- Body of a 300 W servo motor: holds the stator, joins two end brackets 92 mm apart, sheds heat.
- Datum: front joint face and shaft axis; x toward the connector side.
- Stator: steel, 68.08 to 68.17 mm across, from 22 to 72 mm. Nothing else holds it, and it must stay tight at 100 °C.
- Bracket spigots: 67.97 mm in front, 65.97 mm behind, each with an O-ring. Each bracket has four 4.5 mm holes at (±34, ±21) for M4 x 16 screws, which reach in 10.8 mm in front and 8.1 mm behind.
- Motor mounting: M5 screws on a 90 mm circle at the four corners of a 76 mm square flange, driven from behind past this part; heads 8.5 mm.
- Connector side: four M3 screws on a 23 mm square centred at 73.5 mm; leads leave at 81.5 mm through an 8 mm bush; M3 earth screw at 74.5 mm, 8 mm off centre.
- 12,000 a year.

One section serves the whole length, so I extrude it in 6063-T6, which conducts heat well, then saw, bore and drill it.

The 68 mm bore is held to ±0.01 mm, which makes the stator 0.07 to 0.18 mm tight. At 100 °C the aluminium gains 68 × 11e-6 × 80 = 0.06 mm on the steel, so it still grips. Behind 72 mm the bore drops to 66 mm, and this shoulder stops the stator.

Corners hollowed to a 10 mm radius leave 5 mm of wall and clear an M5 head by 1.75 mm. Four solid ribs take the M4 threads, 12.5 mm deep at each end.

Three sides carry 25 grooves, 0.9 to 2.6 mm deep and deeper toward the corners, where the round bore leaves more metal. They add about 74 mm to the outline and leave 3 mm of wall. The connector side stays flat for a gasket. Its M3 holes break into the bore and need thread sealant.

The model, in CadQuery:

```python
"""Frame."""

import math
import cadquery as cq

SIDE = 76
HALF = SIDE / 2
RECESS_R, RECESS_AT = 10, 49  # the hollow corners that let a key reach the mounting screws
PORT_SIDE, PORT_HIGH = 34, 21  # bracket screws, in the frame's four solid ribs
PORTS = [(sx * PORT_SIDE, sy * PORT_HIGH) for sx in (1, -1) for sy in (1, -1)]
PITCH = {2: 0.4, 2.5: 0.45, 3: 0.5, 4: 0.7}
LEAD_IN = 0.5
FLANGE_T = 10
FRAME_X, FRAME_L = FLANGE_T, 92
STATOR_D, REAR_SPIGOT_D = 68, 66
GROOVE_PITCH, GROOVE_W = 5.25, 3.2
GROOVE_DEEP = (0.9, 1.2, 1.8, 2.4, 2.6)  # from the middle of a face outward
GROOVED_FACES = {90: 9, 180: 7, 270: 9}  # the receptacle side is flat
EXTRUDED_R = 0.4
PORT_TAP = 12.5
LEAD_HOLE_X, LEAD_HOLE_D = 91.5, 8
EARTH_X = 84.5
EARTH_HIGH = -8
POWER = (30.2, 23, 22.2, 14, 19, 4)  # shell 14S, 7/8-20
PEDESTAL_X = 83.5
STACK_X, SHEETS, SHEET_T = 32, 100, 0.5
STACK_L = SHEETS * SHEET_T


def tan(angle):
    return math.tan(math.radians(angle))


def square(pitch):
    return [(sx * pitch / 2, sy * pitch / 2) for sx in (1, -1) for sy in (1, -1)]


def half_section(corners):
    """The sketch of a round piece, from corners (radius, z)."""
    return cq.Workplane("XZ").polyline(corners).close()


def tap_drill(thread):
    return round(thread - PITCH[thread], 2)


def drill_depth(thread, depth):
    """A blind hole is drilled three pitches deeper than its thread."""
    return depth + 3 * PITCH[thread]


def tapped_hole(thread, depth):
    """A blind tapped hole that runs down from z = 0, with the drill's point."""
    core, deep = tap_drill(thread) / 2, drill_depth(thread, depth)
    corners = [(0, 0), (thread / 2, 0), (thread / 2, -depth), (core, -depth), (core, -deep), (0, -deep - core / tan(59))]
    return half_section(corners).revolve(360, (0, 0, 0), (0, 1, 0))


def housing(corner_r, length):
    """The square with hollow corners that frame and rear bracket share."""
    return (
        cq.Workplane("XY")
        .rect(SIDE, SIDE)
        .extrude(length)
        .polarArray(RECESS_AT, 45, 360, 4)
        .circle(RECESS_R)
        .cutBlind(length)
        .edges("|Z")
        .fillet(corner_r)
    )


FRAME_BORE = [(STATOR_D / 2 + LEAD_IN, 0), (STATOR_D / 2, 1.2), (STATOR_D / 2, STACK_X + STACK_L - FRAME_X), (REAR_SPIGOT_D / 2, STACK_X + STACK_L - FRAME_X),
              (REAR_SPIGOT_D / 2, FRAME_L - 1.2), (REAR_SPIGOT_D / 2 + LEAD_IN, FRAME_L)]
SIDE_TAPS = [(y, PEDESTAL_X - FRAME_X + z) for y, z in square(POWER[1])] + [(EARTH_HIGH, EARTH_X - FRAME_X)]
SIDE_DEEP = 9

frame = housing(0.6, FRAME_L)
for angle, count in GROOVED_FACES.items():
    for k in range(-(count // 2), count // 2 + 1):
        groove = (
            cq.Workplane("XY")
            .center(HALF, k * GROOVE_PITCH)
            .rect(2 * GROOVE_DEEP[abs(k)], GROOVE_W)
            .extrude(FRAME_L)
            .rotate((0, 0, 0), (0, 0, 1), angle)
        )
        frame = frame.cut(groove)

# the grooves' edges all lie nearer the middle of a face than the hollow corners do
groove_reach = 4 * GROOVE_PITCH + GROOVE_W / 2 + EXTRUDED_R
frame = (
    frame.edges("|Z")
    .filter(lambda e: min(abs(e.Center().x), abs(e.Center().y)) < groove_reach)
    .fillet(EXTRUDED_R)
)

frame = frame.cut(half_section([(0, 0), *FRAME_BORE, (0, FRAME_L)]).revolve(360, (0, 0, 0), (0, 1, 0)))

rear_tap = tapped_hole(4, PORT_TAP)
front_tap = rear_tap.rotate((0, 0, 0), (1, 0, 0), 180)
for x, y in PORTS:
    frame = frame.cut(front_tap.translate((x, y, 0))).cut(rear_tap.translate((x, y, FRAME_L)))

# under the pedestal: its four screws, the earth screw and the way for the leads
frame = (
    frame.copyWorkplane(cq.Workplane("YZ", origin=(HALF, 0, 0)))
    .pushPoints(SIDE_TAPS)
    .hole(3, SIDE_DEEP)
    .pushPoints([(0, LEAD_HOLE_X - FRAME_X)])
    .cskHole(LEAD_HOLE_D, LEAD_HOLE_D + 2 * LEAD_IN, 90, SIDE_DEEP)
)

result = frame
```
